- Carries the springs under a pressure roller, and comes out with that roller for cleaning.
- Datum: centre of the top face; x along the roller, y across.
- Four M6 screws stand upright at (±90, ±29) and are adjusted from above and locked from below. A spring 10.5 across surrounds each and presses on the top face with up to 63 N.
- At the end of their travel, the roller's supports land on the top face between x 82 and 98, both ends.
- A 2 thick fork plate lies on each end face, held by two M5 button screws with heads 2.75 high.
- The bar, with these plates and screw heads on its ends, must slide between frame walls at x ±105.
- Water, detergent and alcohol drip on it.
- Quantity: 400 a year.

This is a flat bar with holes, so I saw it from 75 x 10 flat stock in 6061-T6, mill the ends to length, drill and tap. The alloy stands the drips without a coating.

Length follows from the room between the walls: 99 to the end face, plus 2 of fork and 2.75 of screw head, reaches 103.75 and leaves 1.25 on each side. The width of 75 puts the whole foot of each spring on the bar, with 3 to spare.

Strength doesn't set the thickness. Two springs at 63 N, 9 mm from the end, bend the section by about 1 MPa. But the M5 threads enter the end faces, and 10 mm leaves 2.5 above and below them. It also gives the M6 screws ten turns of thread.

The end threads sit at y ±18. They run in past the M6 holes at ±29 and leave 5.5 of metal between; in line, they would break into each other.

The part in FreeCAD (millimetres):

```python
"""Cross bar."""

import FreeCAD as App
import Part
from FreeCAD import Vector

PITCH = {3: 0.5, 4: 0.7, 5: 0.8, 6: 1}
SUPPORT_X = 90
ROD_S = 29
BAR_L, BAR_W, BAR_T, BAR_SCREW_S = 198, 75, 10, 18
X = Vector(1, 0, 0)


def tapped(mouth, out, size, depth):
    """Blind thread, drilled three pitches deeper."""
    thread = Part.makeCylinder(size / 2, depth, mouth, out * -1)
    drill = Part.makeCylinder((size - PITCH[size]) / 2, depth + 3 * PITCH[size], mouth, out * -1)
    return thread.fuse(drill)


RODS = [(i * SUPPORT_X, j * ROD_S) for i in (-1, 1) for j in (-1, 1)]
BAR_END_HOLES = [(Vector(i * BAR_L / 2, j * BAR_SCREW_S, -BAR_T / 2), X * i, 5, 16) for i in (-1, 1) for j in (-1, 1)]


def flat_bar(length, width, end_holes):
    bar = Part.makeBox(length, width, BAR_T, Vector(-length / 2, -width / 2, -BAR_T))
    return bar.cut([tapped(*hole) for hole in end_holes])


bar = flat_bar(BAR_L, BAR_W, BAR_END_HOLES)
bar = bar.cut([Part.makeCylinder(3, BAR_T + 2, Vector(x, y, -BAR_T - 1)) for x, y in RODS])

result = bar.removeSplitter()
Part.show(result)
```
